A steel box at the front of a robot holds a winch. Its rear plate joins it to the lift. Sizes are from the middle of the box and the underside of its floor.

- Floor: 10 thick, and the plate stands on it. The side walls meet the plate 340 to either side. A rim closes the top at 272. All are steel, and join the plate for good.
- Lift's carrier plate, behind: 576 wide, from 18 to 226 high, with four M12 threads at 225 to each side, heights 60 and 200.
- Winch leads arrive 205 to the left, above the carrier, through a grommet for a 32 hole.
- Rope pull: 20 kN forward at height 62. Cargo: 300 kg in the box.
- Water, mud and knocks.
- 25 a year.

The rope tries to pull the box off the lift, and its line passes 2 mm above the lower pair of bolts. Those two therefore take nearly all of it, about 10 kN each, which M12 bolts carry easily.

The pull reaches them from the floor's weld, 50 mm below. Spread over the full 680 mm width, 8 mm plate sees 20,000 x 50 / 7,253 mm3 = 138 MPa. Close to the bolts it will be higher, so I use S355 and want a pull test before release.

The plate is a plain laser-cut rectangle, 680 by 262, with four 13.5 mm holes. The extra clearance takes up welding scatter in box and lift. The 32 mm hole for the leads is centred 246 high. It starts 4 mm above the carrier's edge and leaves 10 mm of plate below the rim.

CAD program (build123d, mm):

```python
"""Box back."""

import math
from build123d import *

CLEARANCE = {3: 3.4, 4: 4.5, 5: 5.5, 6: 6.6, 8: 9, 10: 11, 12: 13.5, 16: 17.5}
WALL_PORT = (205, 415)
WALL_PORT_D = 32
BOX_H = 272
BOX_FLOOR_T = 10
BOX_BACK_T = 8
BOX_PLAN = [(BOX_BACK_T, 340), (125, 340), (262, 240)]
CARRIER_SCREWS = [(y, z) for y in (-225, 225) for z in (60, 200)]
LEAD_PORT = (WALL_PORT[0], 246)


def outline(corners, plane=Plane.XY):
    """A face through corners (u, v), or (u, v, radius); a negative radius is a chamfer."""
    points, turns = [Vector(*corner[:2]) for corner in corners], []
    for k, (point, corner) in enumerate(zip(points, corners)):
        size = corner[2] if len(corner) > 2 else 0
        back, ahead = ((points[n % len(points)] - point).normalized() for n in (k - 1, k + 1))
        half = math.acos(max(-1, back.dot(ahead))) / 2
        leg = size / math.tan(half) if size > 0 else -size
        crown = [point + (back + ahead).normalized() * (size / math.sin(half) - size)] if size > 0 else []
        turns.append([point + back * leg, *crown, point + ahead * leg] if size else [point])
    edges = []
    for turn, following in zip(turns, turns[1:] + turns[:1]):
        if len(turn) > 1:
            edges.append(Edge.make_three_point_arc(*turn) if len(turn) == 3 else Edge.make_line(*turn))
        if (following[0] - turn[-1]).length > 1e-6:
            edges.append(Edge.make_line(turn[-1], following[0]))
    face = Face(Wire(edges))
    return plane * (face if face.normal_at().Z > 0 else -face)


def rect(u, v, plane=Plane.XY, r=0):
    """A rectangle over the ranges u and v."""
    corners = [(u[0], v[0]), (u[1], v[0]), (u[1], v[1]), (u[0], v[1])]
    return outline([(*corner, r) if r else corner for corner in corners], plane)


def both(half):
    return -half, half


def circles(centres, d, plane=Plane.XY, bore=0):
    with BuildSketch(plane) as sketch:
        with Locations(*centres):
            Circle(d / 2)
            if bore:
                Circle(bore / 2, mode=Mode.SUBTRACT)
    return sketch.sketch


with BuildPart() as back:
    extrude(rect(both(BOX_PLAN[0][1]), (BOX_FLOOR_T, BOX_H), Plane.YZ), BOX_BACK_T)
    extrude(circles(CARRIER_SCREWS, CLEARANCE[12], Plane.YZ), BOX_BACK_T, mode=Mode.SUBTRACT)
    extrude(circles([LEAD_PORT], WALL_PORT_D, Plane.YZ), BOX_BACK_T, mode=Mode.SUBTRACT)  # winch leads

result = back.part
```
